This is the stand for the beacon on a toy rover's tail. Below it is a block with its top at z 0 and a ribbed socket for a 3 mm peg, 3.5 deep. On top goes a separate lamp head, 9.9 mm across. Its lower edge has to sit at z 14.2, and it has a ribbed socket for a 7.2 mm round spigot, 3 deep.

A turning launcher passes 10 mm from the stem's axis at every height you'll use. Both joints are pushed together once by a child's fingers and should stay together through normal handling. No other load. Make it for 50,000 toys a year, used dry and in the sun.

I treat the stem as a lamp holder: a slim post that opens into a cup. The post is 3.4 mm thick on a 5.2 mm foot, with a 3 mm peg beneath for the block. From z 7.5 it flares to a collar 11 mm across, which ends at z 14.2 and gives the 9.9 mm head a seat with a small rim showing. The collar stays over 4 mm clear of the launcher.

The 7.2 mm spigot rises 3 mm above the seat. Solid, it and the cup would be a lump of plastic that sinks as it cools, so a 4.8 mm hole runs 8.3 mm down from the top and leaves a wall of 1.2 mm round the spigot.

The piece is moulded in ABS lying on its side, with one slide for that hole and the gate hidden on the peg's end.

The part in build123d (millimetres):

```python
"""Beacon stem."""

import math
from build123d import *

DRAFT = 1
PEG = 3
PEG_LENGTH = 3.5
LEAD_IN = 0.3
BEACON_SEAT = 14.2
BEACON_SPIGOT = 7.2


def level(z):
    return Plane.XY.offset(z)


def outline(corners, r=0):
    """A polygon; a corner's third number is its own radius."""
    with BuildSketch() as sketch:
        Polygon(*[c[:2] for c in corners], align=None)
        for c in corners:
            if radius := c[2] if len(c) > 2 else r:
                fillet(sketch.vertices().sort_by_distance((*c[:2], 0))[0], radius)
    return sketch.sketch


def discs(d, *centres):
    with BuildSketch() as sketch:
        with Locations(*(centres or [(0, 0)])):
            Circle(d / 2)
    return sketch.sketch


def prism(plane, sketch, height, taper=0, edge=0):
    """The sketch drawn out from the plane (backward if negative), narrowing by the taper, its far edge rounded."""
    with BuildPart() as part:
        extrude(sketch, abs(height), dir=(0, 0, 1))
        if taper:
            add([solid.draft(solid.faces().sort_by(Axis.Z)[1:-1], Plane.XY, taper) for solid in part.solids()], mode=Mode.REPLACE)
        if edge:
            fillet(part.edges().group_by(Axis.Z)[-1], edge)
    return plane.location * (part.part if height > 0 else part.part.mirror(Plane.XY))


def pocket(*args, **kwargs):
    add(prism(*args, **kwargs), mode=Mode.SUBTRACT)


def revolved(plane, profile):
    """A profile of (radius, height) revolved about the plane's normal."""
    with BuildPart() as part:
        revolve(Plane.XZ * outline(profile), Axis.Z)
    return plane.location * part.part


def turned(plane, profile, places=((0, 0),), mode=Mode.ADD):
    shape = revolved(Plane.XY, profile)
    add([plane.location * Pos(*at) * shape for at in places], mode=mode)


def pegs(plane, places, length, d=PEG):
    lead = math.copysign(LEAD_IN, length)
    turned(plane, [(0, 0), (d / 2, 0), (d / 2, length - lead), (d / 2 - LEAD_IN, length), (0, length)], places)


STEM_FOOT = [(0, 0), (2.6, 0, 0.4), (2.6, 1.3, 0.5), (1.7, 1.4)]

with BuildPart() as stem:
    turned(Plane.XY, [*STEM_FOOT, (1.7, 7.4), (3.4, 7.5, 0.4), (3.5, 10), (4.3, 11.9), (5.5, 12, 0.4), (5.5, BEACON_SEAT, 0.4), (0, BEACON_SEAT)])
    pegs(level(BEACON_SEAT), [(0, 0)], 3, BEACON_SPIGOT)
    pocket(level(BEACON_SEAT + 3), discs(4.8), -8.3, DRAFT)
    pegs(Plane.XY, [(0, 0)], -PEG_LENGTH)

result = stem.part
```
